Two cables, 11 and 7 mm thick, hang in loops beside a telescoping camera boom and have to be held at the flat side of three of its collars. Crew must be able to press them in and pull them out by hand, without tools and without unplugging the ends. The loops sway as the boom moves, with pulls of some ten newtons, and separate ties, one close to each end of a clip, bind the two cables together and stop them from sliding lengthwise. That makes 36 a year, used on stages and dry locations.

At 36 a year a mould would never pay, and a springy plastic is wanted, so the clip is sintered in PA12 and dyed.

It is a 3 mm base plate with a box-shaped loop, 26 mm long. The room inside is 15 × 19.5 mm, which takes the two cables one over the other: 11 + 7 = 18 mm. The outer side has a 10 mm mouth. The 11 mm cable goes in first, has to be pressed past the lips and then stays in. The thin one drops through after it and lies outermost, where the lips can't hold it: only the ties at both ends of the clip, which bind it to the thick one, keep it in, so they must be on before the boom moves.

One M5 screw beside the loop holds the clip to the collar. It can be reached with the cables in place, so a damaged clip is changed without opening a connector.

The part in OpenSCAD (millimetres):

```openscad
// Cable clip.

$fn = 96;

HEAD_CABLE = 11;  // across
NOSE_CABLE = 7;
CLEARANCE = 5.5;  // M5
WIDTH = 26;
eps = 0.01;

// A rectangle between the given [from, to] pairs, its corners rounded.
module rounded(x, y, r) {
    offset(r) offset(delta = -r)
        translate([x[0], y[0]])
            square([x[1] - x[0], y[1] - y[0]]);
}

module base() {
    difference() {
        linear_extrude(3)
            rounded([-WIDTH / 2, WIDTH / 2], [-9, 30], 4);
        translate([0, 0, -eps])
            cylinder(d = CLEARANCE, h = 3 + 2 * eps);
    }
}

module loop() {
    rotate([90, 0, 90])
        linear_extrude(WIDTH, center = true)
            difference() {
                rounded([9, 30], [0, HEAD_CABLE + NOSE_CABLE + 7.5], 4);
                rounded([12, 27], [3, HEAD_CABLE + NOSE_CABLE + 4.5], 3.5);
                // the cables snap in through it
                translate([19.5 - (HEAD_CABLE / 2 - 0.5), 17])
                    square([HEAD_CABLE - 1, 13]);
            }
}

union() {
    base();
    loop();
}
```
